The mains lead of a therapy machine plugs in at the side of its electrics tray. This part holds the inlet and the switch upright there.

Requirements, measured from the tray's rear edge and its top face:
- Fused IEC C14 inlet, snap-in: cut-out 27 mm wide by 31 mm high, centre 156 mm forward and 19 mm up. Its barbs suit a 2 mm panel.
- Two-pole switch, snap-in: 12.2 mm hole, centre 110 mm forward and 20 mm up, same panel thickness.
- The tray is 3 mm mild steel. The part stands 2 to 4 mm inside its side edge, behind a plastic cover.
- Pulling or pushing the plug: 50 N, square to the panel.
- Any metal here must be reliably earthed through the tray.
- Yearly need: 300.

Both fittings snap into a 2 mm panel, which settles the thickness. A flat laser-cut plate of S235 is enough, and the laser cuts both openings in the same pass as the outline. Mild steel also welds straight to the tray, which fixes the plate and earths it without a separate wire.

The plate is 82 mm long and 42 mm high. That leaves 7.5 mm of metal above the inlet and at its front end, and about 9 mm behind the switch. The strip under the inlet is only 3.5 mm high, but the weld along the tray backs it.

A 50 N pull on the plug, which sits 4 mm above the middle of the cut-out, bends the plate about its foot. Level with the bottom of the cut-out, 55 mm of width remains, but only 7.5 mm of it lies in front of the inlet, and that strip takes about half the pull: 25 × 19.5 / (7.5 × 2² / 6) = 98 MPa, against a yield point of 235 MPa. No fold or rib is needed. The two upper corners are rounded to 3 mm.

CAD program (CadQuery, mm):

```python
"""Inlet plate, in the machine's own side view: x runs forward, y up from the floor, z inward from the outer face.
The tray's rear edge is at x = 297 and its top face at y = 117 (DECK)."""

import cadquery as cq

TRAY_Z = 114
TRAY_T = 3
DECK = TRAY_Z + TRAY_T
SHEET_T = 2
INLET_AT, INLET_W, INLET_H, SWITCH_AT, SWITCH_HOLE = (453, 136), 27, 31, (407, 137), 12.2
INLET_PLATE = (392, 474, 42)

plate = (
    cq.Workplane("XY", origin=(INLET_PLATE[0], DECK, 0))
    .box(INLET_PLATE[1] - INLET_PLATE[0], INLET_PLATE[2], SHEET_T, centered=False)
    .edges("|Z and >Y")
    .fillet(3)
)
inlet = cq.Workplane("XY").center(*INLET_AT).rect(INLET_W, INLET_H).extrude(SHEET_T)  # IEC 60320 C14 snap-in cut-out
switch = cq.Workplane("XY").center(*SWITCH_AT).circle(SWITCH_HOLE / 2).extrude(SHEET_T)

result = plate.cut(inlet).cut(switch)
```
